This cap protects the spinning laser scanner on top of a floor robot and must hide as little of its view as possible. Measured from the top of the robot's shell on the scanner's axis, the turning head is 44 mm across and 29 mm high with its beam 21 mm up, and its laser and lens look out 8 mm to either side of the axis; the fixed base is 45 mm across, with ears 8 mm wide along both diagonals, and a trim ring of 60.8 mm bore rises to 17 mm. The robot docks under a roof 37.5 mm up, which the cap may not touch. The shell is 2.5 mm thick, and the cap's screws are tapping screws 2.2 x 9.5. The cap must survive a push of 20 N when the robot drives under a low shelf, and is made 2,000 times a year.

The scanner looks all round, so the cap can only stand on thin pillars. I use four, moulded in one piece with the roof, on a 26.5 mm radius between the scanner's ears. They taper from 4.7 to 4.0 mm square and are screwed from below the shell.

Each pillar cuts off the laser over about 13 degrees, 51 in all, and takes half or more of the lens's light over as much again. So about 102 degrees are blind or weak; the robot sees those parts when it turns. The skirt ends 25.5 mm up, which leaves a slot of 8.5 mm round the beam. The roof's underside is 3 mm above the head, and the top is at 34 mm, 3.5 mm below the dock's roof.

A 20 N push gives each pillar 5 N on 32 mm, or 160 N·mm. Under the roof, where the moment is largest, that is 160 / 17.3 = 9 MPa, low for ABS.

The cap is plain black ABS, with a matt texture about 0.02 mm deep on the roof. Its pillars, 4.7 mm thick under a roof of 2 mm, draw sink marks into the top. Chrome plating would show them up; on matt black they stay, but hardly catch the eye. The pillars are smooth and can still throw back some light, so stray reflections of the laser are to be tested.

CAD program (FreeCAD, mm):

```python
"""Turret cap. z counts from the floor under the robot: the shell's top lies at z = 128. The scanner's axis is x = y = 0."""

import math

import FreeCAD as App
import Part
from FreeCAD import Vector

DRAFT = 0.6  # degrees, on the pillars and their screw holes
FINE_PILOT = 1.7
TURRET_R = 30
TURRET_Z = (153.5, 162)
SHELL_TOP = 128
PILLARS = [(26.5, 0), (0, 26.5), (-26.5, 0), (0, -26.5)]


def pillar(side, root, tip, at):
    """An upright square pillar, true at its root (above) and narrower at its tip (below)."""
    a = side / 2
    b = a - (root - tip) * math.tan(math.radians(DRAFT))
    # a wedge tapers along y: turn it upright
    wedge = Part.makeWedge(-b, tip, -b, -a, -a, b, root, b, a, a)
    wedge.rotate(Vector(0, 0, 0), Vector(1, 0, 0), 90)
    return wedge.translated(Vector(*at, 0))


def screw_hole(d, mouth, depth, at):
    """A hole going up from its mouth, where the diameter is true."""
    r = d / 2
    return Part.makeCone(r, r - depth * math.tan(math.radians(DRAFT)), depth, Vector(*at, mouth))


def turned(profile):
    """Revolves a profile of (radius, z) about the z axis."""
    points = [Vector(x, 0, z) for x, z in profile]
    face = Part.Face(Part.makePolygon(points + points[:1]))
    return face.revolve(Vector(0, 0, 0), Vector(0, 0, 1), 360)


(z0, z1), r = TURRET_Z, TURRET_R
cap = turned([(r - 2, z0), (r, z0), (r, z0 + 1.4), (r - 0.7, z1 - 1), (r - 1.7, z1), (0, z1), (0, z1 - 2), (r - 2.4, z1 - 2)])  # not plated; a matt texture 0.02 deep on top masks the pillars' sink marks
cap = cap.multiFuse([pillar(4.7, z1 - 2, SHELL_TOP, p) for p in PILLARS]).removeSplitter()
cap = cap.cut([screw_hole(FINE_PILOT + 0.1, SHELL_TOP, 8, p) for p in PILLARS])

result = cap
Part.show(result)
```
